Between each landing leg of a helicopter and its skid there has to be a link that lets a bent skid be replaced. The skid is a 16 × 2 mm tube of 6061. The leg's foot is a flat strip 50 mm wide, leaning 10° from upright. Measured down the leg from the start of the flat, it has M5 threads at 11 mm in the middle and at 29 mm, 15 mm to each side; it ends at 38 mm, and the skid's axis crosses at 49.6 mm. A 3 g landing brings 350 N upward through the skid at each leg. The machine lands in mud and stubble. 1,200 are needed a year.

Screws toward the leg and a weld toward the skid make the skid, with its brackets, one exchangeable unit. The plate is 6061 like the tube, so the two weld together.

I cut it by laser from 2.5 mm sheet. The lower edge is 54 mm long and lies against the tube, 8 mm from its axis, which gives a long seam on each side. Upward it narrows to 34 mm round the single top screw, with rounded corners.

Because the leg leans 10°, 350 × sin 10° = 61 N pulls the plate away from it. At the two lower screws, 20.6 mm from the skid's axis, that bends it with 33 MPa. The rest runs along the plate into three screws, about 115 N each, or 9 MPa of pressure in the holes. These are 5.5 mm, which leaves a little room for the weld to pull.

CAD program (FreeCAD, mm):

```python
"""Skid bracket."""

import math

import FreeCAD as App
import Part
from FreeCAD import Vector

sin, cos = (lambda degrees, f=f: f(math.radians(degrees)) for f in (math.sin, math.cos))
CLEAR = {3: 3.4, 4: 4.5, 5: 5.5, 6: 6.6}
PLATE_T = 2.5
BEAM_Z = (193, 209)
LEG_R = 165
LEG_BEND = 80
SKID_D = 16
SKID_DROP = (BEAM_Z[0] - LEG_R * (1 - cos(LEG_BEND)) + PLATE_T / 2 * cos(LEG_BEND) - SKID_D / 2) / sin(LEG_BEND)  # from the end of the leg's bow to the skid
FOOT_SCREWS = [(0, 11), (-15, 29), (15, 29)]

corners = [(-27, SKID_D / 2 - SKID_DROP), (27, SKID_D / 2 - SKID_DROP), (17, -2), (-17, -2)]
points = [Vector(u, v, 0) for u, v in corners]
bracket = Part.Face(Part.makePolygon(points + points[:1])).extrude(Vector(0, 0, PLATE_T))

# Upright edges at the narrow end
upright = [e for e in bracket.Edges if e.BoundBox.ZLength > PLATE_T / 2 and e.CenterOfMass.y > -3]
bracket = bracket.makeFillet(8, upright)

# Round holes
holes = [Part.makeCylinder(CLEAR[5] / 2, PLATE_T + 2, Vector(x, -run, -1)) for x, run in FOOT_SCREWS]
bracket = bracket.cut(holes)

result = bracket
Part.show(result)
```
